This pin joins a robot's leg to its crank and locks a gear in the crank to the leg, so that the gear can't turn. Distances in mm from the crank's outer face.

Inboard:
- The gear lies from 1.1 to 9.4. Its D-bore is 4.02 with a flat 1.50 from the axis.
- A snap ring for a 3.2 groove, 0.6 thick, holds the crank at 10.5.

Outboard:
- The leg's inner face is at 3.0 and it is 5.5 thick. Its D-hole, once anodised, is 5.48 with a flat 2.29 from the axis, facing the same way as the gear's.
- An M3 screw with a washer pulls the leg tight and reaches 5.5 past the washer.

Loads when someone pushes the robot: up to 120 N across the pin at the crank's middle, 5.25 inboard; up to 0.87 N m that tilts the crank on the pin; 1.2 N m of torque from gear to leg. At stall that torque is 0.37 N m.

Assembled and taken apart by hand. 6,000 a year.

Torque has to cross from gear to leg without slip, so both ends get a flat, milled in one set-up to face the same way. The rest is turned from stainless 303 bar.

The shank is 3.99 mm in diameter and 12.15 mm long, with the ring's groove starting 10.5 mm from the collar. Its flat begins 0.8 mm away from the collar, so the root stays round. Bending where the flat begins is about (120 x 4.45 + 870)/5.1 = 275 MPa if both loads come together. The torque adds about 1200/10.2 = 118 MPa of shear, which makes √(275² + 3 x 118²) = about 340 MPa in all. Soft 303 yields at 200 to 240 MPa, so a pin of it would bend. The pin is therefore turned from cold-drawn 303 with a certified yield of at least 400 MPa, about 1.2 times that stress, and it is still to be tested.

The collar, 7.8 x 3 mm, sets the leg's distance and gives it a shoulder to be pulled against. The spigot is 5.45 mm in diameter, with its flat 2.275 mm from the axis, and only 5.3 mm long in a 5.5 mm leg. The washer therefore bears on the leg and not on the pin. In the anodised leg the spigot has 0.03 mm of play, as the shank has in the gear. At 5.47 mm it would have only 0.01 mm, which is too little to count on for assembly by hand.

The M3 thread is 6.2 mm deep, more than the screw reaches.

The model, in build123d:

```python
"""Leg pin, of cold-drawn 303 that yields at 400 MPa or more. The shank points to -Z from the collar; its flat keys the planet gear, the spigot's flat keys the leg."""

from build123d import *

CRANK_GEAR_FACE = 3.5
SLIP = 0.03  # on diameter, off the shaft of a fit that is pushed together by hand
COAT = 0.01  # anodising grows each face of the leg's hole by this
END_PLAY = 0.05
LEAD_IN = 0.3
PITCH = {1.6: 0.35, 2: 0.4, 2.5: 0.45, 3: 0.5}
SHAFT_D, SHAFT_FLAT = 4, 1.5  # the flat is measured from the axis
JOURNAL_D = SHAFT_D - 0.01  # g6
BEARING_W = 2.5
BEARING_X = 23
BUSH_L = 3
GROOVE_D = 3.2
GROOVE_W = 0.65
GROOVE_LAND = 1
PLATE_T = 3
RIM_H = 0.4
CRANK_HALF = CRANK_GEAR_FACE / 2 + END_PLAY + RIM_H + PLATE_T
CRANK_IN = BEARING_X + BEARING_W + BUSH_L
CRANK_X = CRANK_IN + END_PLAY + CRANK_HALF
CRANK_OUT = CRANK_X + CRANK_HALF + END_PLAY
COLLAR_D, COLLAR_L = 7.8, 3
SPIGOT_D, SPIGOT_L, SPIGOT_FLAT = 5.5, 5.3, 2.3  # diameter and flat are those of the leg's hole before anodising
PIN_L = CRANK_OUT - CRANK_IN + GROOVE_W + GROOVE_LAND
PIN_FLAT_START, PIN_THREAD = 0.8, 6.2
ON_BASE = (Align.CENTER, Align.CENTER, Align.MIN)
HANGING = (Align.CENTER, Align.CENTER, Align.MAX)


def span(x0, x1, y0, y1, radius=0):
    """A rectangle between limits, with round corners if a radius is given."""
    with BuildSketch(mode=Mode.PRIVATE) as rectangle:
        with Locations(((x0 + x1) / 2, (y0 + y1) / 2)):
            RectangleRounded(x1 - x0, y1 - y0, radius) if radius else Rectangle(x1 - x0, y1 - y0)
    return rectangle.sketch


def level_faces(part, z):
    return part.faces().filter_by(Plane.XY).filter_by(lambda f: abs(f.center().Z - z) < 1e-4)


def rims(part, z):
    """The edges round the level faces at a height."""
    return [e for f in level_faces(part, z) for e in f.outer_wire().edges()]


def tapped_hole(d, depth):
    """A blind thread from z = 0 down; its core hole goes two pitches further."""
    with BuildPart(mode=Mode.PRIVATE) as hole:
        Cylinder(d / 2, depth, align=HANGING)
        Cylinder((d - PITCH[d]) / 2, depth + 2 * PITCH[d], align=HANGING)
    return hole.part


def ring_groove():
    """The ring of metal that a DIN 6799 groove takes away, standing on z = 0."""
    with BuildPart(mode=Mode.PRIVATE) as groove:
        Cylinder(SHAFT_D, GROOVE_W, align=ON_BASE)
        Hole(GROOVE_D / 2)
    return groove.part


end = COLLAR_L + SPIGOT_L
with BuildPart() as pin:
    Cylinder(JOURNAL_D / 2, PIN_L, align=HANGING)
    Cylinder(COLLAR_D / 2, COLLAR_L, align=ON_BASE)
    Cylinder((SPIGOT_D - 2 * COAT - SLIP) / 2, end, align=ON_BASE)
    chamfer(rims(pin, -PIN_L) + rims(pin, end) + rims(pin, 0) + rims(pin, COLLAR_L), LEAD_IN)
    with Locations((0, 0, GROOVE_LAND - PIN_L)):
        add(ring_groove(), mode=Mode.SUBTRACT)
    with BuildSketch(Plane.XZ):
        add(span(SHAFT_FLAT - SLIP / 2, SHAFT_D, -PIN_L, -PIN_FLAT_START))
        add(span(SPIGOT_FLAT - COAT - SLIP / 2, SPIGOT_D, COLLAR_L, end))
    extrude(amount=SPIGOT_D, both=True, mode=Mode.SUBTRACT)
    with Locations((0, 0, end)):
        add(tapped_hole(3, PIN_THREAD), mode=Mode.SUBTRACT)

result = pin.part
```
